One joint on a ruined-looking display ladder is tightened by a piece that should appear split, with a long splinter slanting out toward the viewer. It is driven from the front through a hole in a 23.8 mm thick tenon, against the outer face of a rail 62.1 mm deep, with the tenon centred in that depth. The hole is 24 mm high with 3 mm corners. Its outer wall is 21 mm from the rail at the tenon's front and closes in by 7 degrees toward the back. The joint must hold by itself, and be tightened on site as the wood shrinks. The splinter carries no load, but visitors' hands will come near it. Twelve a year.

The working part comes first: an oak wedge 80 mm long and 23.5 mm high, straight against the rail and sloped 7 degrees on the other side. Friction holds it dry at that slope, and it stands 9 mm clear of the rail at each end.

The splinter grows from the outer corner of the head, in one piece with the wedge, so there is no small part to come loose. It runs 49 mm forward, slants outward, and narrows from 10 mm at the root to 6 at the tip. At 12 mm thick, with a 7 mm fillet on the inner side of its root, it is thick for a splinter, and the tip's two upright corners are rounded 2.5 mm for hands. The edges round its top and bottom faces are rounded 2 mm too, as sharp ones would run the splinter's whole 49 mm where hands come.

It starts at one corner, so part of the head stays open for a drift, since a mallet would hit the splinter. The piece is routed from strip with the grain along the wedge. The splinter leans 21 to 25 degrees off that grain, so no fibre from the wedge runs more than 21 mm into it, and a hard pull can snap it. A wedge with a snapped splinter must be replaced, as the stub is sharp. I give the splinter no load rating.

The model, in CadQuery:

```python
"""Splintered wedge."""

import math
import cadquery as cq

STOUT = (24, 45)  # the tenon's mortise: thick, high
PLAY = 0.2  # a tenon is this much under its mortise, and is knocked home
EYE = 24  # side of a wedge's square hole, at the front
EYE_R = 3  # corners of the holes, edges of the wedges, and the lead-in of their tails
DRAW = 3  # a hole starts this far inside the rail, so the wedge can tighten
WEDGE_L, WEDGE_SLOPE = 80, 7  # head and tail stand clear of the rail, to be driven in and out
WEDGE_PLAY = 0.5  # a wedge is thinner than its hole, so it cannot split the tenon
SLIVER = [(-20, 0.5), (-10, 0), (13, -49), (19, -49), (-9.5, 24.5)]  # the splinter's outline, from the outer corner of the wedge's head; its ends are sunk in the wedge
SLIVER_THICK, SLIVER_ROOT_R, SLIVER_TIP_R = 12, 7, 2.5
SLIVER_EDGE_R = 2  # edges round the splinter's top and bottom faces, for visitors' hands


def wedge_width(y):
    """From the rail's face to the sloped wall, at y from the tenon's middle."""
    return EYE - DRAW - (y + (STOUT[0] - PLAY) / 2) * math.tan(math.radians(WEDGE_SLOPE))


def make_wedge():
    head, tail = -WEDGE_L / 2, WEDGE_L / 2
    high = EYE - WEDGE_PLAY
    return (
        cq.Workplane("XY")
        .workplane(offset=-high / 2)
        .polyline([(wedge_width(head), head), (wedge_width(tail), tail), (0, tail), (0, head)])
        .close()
        .extrude(high)
        .edges("#Z and (not <Y)")
        .fillet(EYE_R)
    )


def make_sliver():
    """The splinter, sunk in the wedge so that its rounded edges run out there."""
    head = -WEDGE_L / 2
    splinter = [(wedge_width(head) + x, head + y) for x, y in SLIVER]
    return (
        cq.Workplane("XY")
        .workplane(offset=-SLIVER_THICK / 2)
        .polyline(splinter)
        .close()
        .extrude(SLIVER_THICK)
        .edges("|Z")
        .edges(cq.selectors.NearestToPointSelector((*splinter[1], 0)))
        .fillet(SLIVER_ROOT_R)
        .edges("|Z")
        .edges("<Y")
        .fillet(SLIVER_TIP_R)
        .faces("|Z")
        .edges()
        .fillet(SLIVER_EDGE_R)
    )


result = make_wedge().union(make_sliver())
```
